Three motor wires, each 2.9 mm thick, pass side by side through a slot in a 3 mm aluminium plate, then bend sharply to run along it. The plate shakes with the motor, and its laser-cut edge would wear through the insulation. Design a guard for that slot.

The slot is 9 x 14 mm with 3 mm corner radii, its long side across the wires' run. Its centre is 31 mm from the motor's axis. On the motor's side a bell of 47 mm diameter turns, its rim 8.5 mm above the plate. The guard must stay put without anyone looking after it. We use 480 a year.

This is a small flanged liner in printed nylon, which is softer than the plate's edge and insulates. Its body is 8.7 x 13.7 mm, so it drops into the slot with 0.15 mm a side for adhesive, and it is as deep as the plate is thick.

A collar 0.8 mm high overlaps the slot by 0.8 mm all round. It sets the depth, covers the edge on the motor's side and gives the bond a second face. The collar comes no nearer than 25.7 mm to the motor's axis, and the bell reaches 23.5 mm.

With a 0.8 mm wall the opening is 7.1 x 12.1 mm. Three wires side by side take about 9 mm of its length. It prints lying on the collar.

The wires bend over the opening's edge at the collar. Nylon or not, a square edge on a shaking plate can still wear into their insulation. So the opening's edge is rounded all round, to a radius of 1 mm at the collar and 0.5 mm at the other end, where the wall is only 0.8 mm. The larger round lies face down in the print and comes out stepped, so it is smoothed with fine abrasive paper before the liner is bonded in.

The model, in build123d:

```python
"""Wire bush. Lines the slot in a motor plate; its collar seats on z = 0."""

from build123d import *

PLATE = 3
BOND_PLAY = 0.3
WIRE_SLOT = (9, 14)
WIRE_SLOT_R = 3
BUSH_WALL = 0.8
MOUTH_R = 1  # at the collar, where the wires bend
END_R = 0.5  # at the other end, within the wall

def section(inset):
    with BuildSketch() as outline:
        RectangleRounded(*(size - 2 * inset for size in WIRE_SLOT), WIRE_SLOT_R - inset)
    return outline.sketch

with BuildPart() as bush:
    extrude(section(-BUSH_WALL), amount=BUSH_WALL)
    extrude(section(BOND_PLAY / 2), amount=-PLATE)
    extrude(section(BOND_PLAY / 2 + BUSH_WALL), amount=PLATE, both=True, mode=Mode.SUBTRACT)
    for end, radius in ((-1, MOUTH_R), (0, END_R)):  # leaves the wires no square edge to chafe on
        fillet(bush.faces().sort_by(Axis.Z)[end].inner_wires()[0].edges(), radius)

result = bush.part
```
